Design the bearing on which a pool cleaner's handle arm turns. It goes in from outside, and with it removed the arm must lift away.

Zero is the outer face of the fixed pin, and distances run outward. The pin has a socket 8.1 mm across and 3.5 mm deep, with a hole behind it for a 4.2 x 22 mm screw with an 8 mm head; the screw should go at least 12 mm into the pin. The arm's bore starts at 0.3 mm, 14.2 mm across, and opens to 14.5 mm at 12.3 mm. There it steps into a well of 18.1 mm, which ends at the arm's outer face, 20.5 mm out. The arm swings 106° each way by hand, carries 125 N when the machine is lifted, and lives in pool water.

The arm has to stay free while the screw is tight, so the bush is clamped to the pin and the arm runs on the bush. Moulded acetal does this wet, with no grease.

The journal is 12.5 mm long and tapers from 14 mm at the head to 13.7 at the pin, as the arm's bore does, so the clearance stays near 0.45 mm on the diameter throughout. The arm fills 12 mm of that length and keeps 0.5 mm of end play. At 125 N the bearing pressure is 125/(14 x 12), about 0.7 MPa.

A 7.9 mm spigot, 3 mm long, centres the bush in the pin's socket without bottoming. The 17.5 mm head holds the arm on and sinks into the well. The screw's head seats inside the bush, 4.5 mm from the pin's face, so 17.5 mm of screw passes on into the pin. The mould parts under the head.

The model, in OpenSCAD:

```openscad
// Pivot bush. The arm turns on it. It goes in from outside and is screwed on to the pin;
// with both bushes out, the handle lifts off whole.
//
// x runs outward along the pivot's axis, and the pin's outer face, the brief's zero, lies at x = 184.5.

$fn = 96;

NECK_X = [181, 184.5];
BUSH_D = 14;
BUSH_HEAD_D = 17.5;
BUSH_SPIGOT = 8;
BUSH_END = 197;
BUSH_SEAT = 189;

r = BUSH_D / 2;
spigot = BUSH_SPIGOT / 2;
head = BUSH_HEAD_D / 2;
face = NECK_X[1];

// A solid of revolution: points are (radius, x) about x.
module turned(points) {
    rotate([0, 90, 0])
        rotate_extrude()
            polygon(points);
}

module bush() {
    turned([
        [2.3, face - 3],
        [spigot - 0.5, face - 3],
        [spigot - 0.03, face - 2.5],
        [spigot, face],
        [r - 0.6, face],
        [r - 0.13, face + 0.5],
        [r, BUSH_END],
        [head, BUSH_END],
        [head - 0.05, BUSH_END + 2.4],
        [4.5, BUSH_END + 2.4],
        [4.35, BUSH_SEAT],
        [2.2, BUSH_SEAT]
    ]);
}

bush();
```
